- Job: the fixed ring between a robot wrist's input housing and its roll reducer. It closes their shared oil room.
- Datum: rear joint face, z = 0. The housing there has a 204 mm bore, 10 mm deep.
- The reducer's flange seats at z = 67. Its 190 mm spigot reaches back to z = 33, with a seal ring at z = 62.
- Gears sweep to 87 mm radius between z = 9 and 29.
- On a 222 mm circle pass fourteen M10 screws (33.75° to 326.25° in 22.5° steps), four M6 (±11.25°, 22.5°, 202.5°) and an 8 mm dowel at 45°.
- Oil is filled at 0° and drained near the rear, through M18 x 1.5 plugs. The filling plug must not stand proud.
- Bending 2.5 kN m, doubled in a stop. IP65.
- 1,500 a year.

The screw circle sets the wall, not the load. A 240 mm outside leaves 3.5 mm outside the M10 clearance holes. Even with the bore at its widest, 198 mm, 5.0 kN m gives about 7 MPa across the ring, holes ignored. Ductile iron, cast as a ring and turned all over, suits that.

The 190 mm bore takes the reducer's spigot and clears the gears by 8 mm. At the rear a spigot of 203.96 mm, 9 mm long, enters the housing and carries an O-ring groove.

The filling port lies at z = 39, where the reducer's spigot would cover it. A 198 mm recess from z = 24 to 50 leads the oil past. It stops well short of the seal ring at 62. The port's seat is sunk 6 mm, so a 4 mm collar on a 1.5 mm washer ends flush with the surface. The drain is at z = 16 and −112.5°, midway between two screw holes.

CAD program (CadQuery, mm):

```python
"""Drum."""

import math
import cadquery as cq

EDGE, LEAD_IN = 0.5, 1
PILOT_PLAY = 0.04
CLEARANCE = {5: 5.5, 6: 6.6, 8: 9, 10: 11}
GROOVE_DEPTH = 2.4
GROOVE_WIDTH = 4
DOWEL_D = 8
FILL_PLUG_D, FILL_PLUG_SEAT = 18, 26  # DIN 908 and 910
ROLL_PILOT_D = 190
DRUM_Y = -488
ROLL_CASE_Y = -421
DRUM_L = ROLL_CASE_Y - DRUM_Y
DRUM_D, DRUM_PILOT_D, DRUM_PILOT_L = 240, 204, 9
MOUNT_CIRCLE = 222
MOUNT_STEP = 22.5
MOUNT_ANGLES = [MOUNT_STEP * (k + 0.5) for k in range(1, 15)]
CLAMP_ANGLES = [-MOUNT_STEP / 2, MOUNT_STEP / 2, MOUNT_STEP, 180 + MOUNT_STEP]
DRUM_DOWEL_ANGLE = 2 * MOUNT_STEP
FILL_Y, FILL_SINK, DRAIN_Y, DRAIN_ANGLE, DRAIN_SINK = -449, 6, -472, -5 * MOUNT_STEP, 1.5
OIL_WAY = (198, 24, 50)  # diameter, from, to: leads the oil from the filling port past the reducer's spigot


def around(circle, angles):
    return [(circle / 2 * math.cos(math.radians(a)), circle / 2 * math.sin(math.radians(a))) for a in angles]


def plug_port(angle, y, sink, depth=30):
    """A thread through a wall, under a spot face."""
    face = cq.Workplane("YZ", origin=(DRUM_D / 2 - sink, 0, y - DRUM_Y))
    spot = face.circle(FILL_PLUG_SEAT / 2).extrude(25)
    thread = face.circle(FILL_PLUG_D / 2).extrude(-depth)
    return spot.union(thread).rotate((0, 0, 0), (0, 0, 1), angle)


# Drum with its spigot and bore
drum = (
    cq.Workplane("XY")
    .circle(DRUM_D / 2)
    .extrude(DRUM_L)
    .faces("<Z")
    .workplane()
    .circle((DRUM_PILOT_D - PILOT_PLAY) / 2)
    .extrude(DRUM_PILOT_L)
    .faces(">Z")
    .workplane()
    .hole(ROLL_PILOT_D)
)
drum = drum.edges(cq.selectors.RadiusNthSelector(0)).chamfer(LEAD_IN)
drum = drum.edges(cq.selectors.RadiusNthSelector(-1)).chamfer(EDGE)
drum = drum.faces("<Z").edges(cq.selectors.RadiusNthSelector(-1)).chamfer(EDGE)

# Ring groove and oil way
groove = (
    cq.Workplane("XY", origin=(0, 0, -DRUM_PILOT_L / 2 - GROOVE_WIDTH / 2))
    .circle(DRUM_D / 2)
    .circle(DRUM_PILOT_D / 2 - GROOVE_DEPTH)
    .extrude(GROOVE_WIDTH)
)
oil_way = (
    cq.Workplane("XY", origin=(0, 0, OIL_WAY[1]))
    .circle(OIL_WAY[0] / 2)
    .extrude(OIL_WAY[2] - OIL_WAY[1])
)
drum = drum.cut(groove).cut(oil_way)

# Mounting, clamping and dowel holes
drum = (
    drum.faces(">Z")
    .workplane(origin=(0, 0, DRUM_L))
    .pushPoints(around(MOUNT_CIRCLE, MOUNT_ANGLES))
    .hole(CLEARANCE[10], DRUM_L)
    .faces(">Z")
    .workplane(origin=(0, 0, DRUM_L))
    .pushPoints(around(MOUNT_CIRCLE, CLAMP_ANGLES))
    .hole(CLEARANCE[6], DRUM_L)
    .faces(">Z")
    .workplane(origin=(0, 0, DRUM_L))
    .pushPoints(around(MOUNT_CIRCLE, [DRUM_DOWEL_ANGLE]))
    .cskHole(DOWEL_D, DOWEL_D + 2 * EDGE, 90, DRUM_L)
)

# Filling and drain ports
drum = drum.cut(plug_port(0, FILL_Y, FILL_SINK)).cut(plug_port(DRAIN_ANGLE, DRAIN_Y, DRAIN_SINK))

result = drum
```
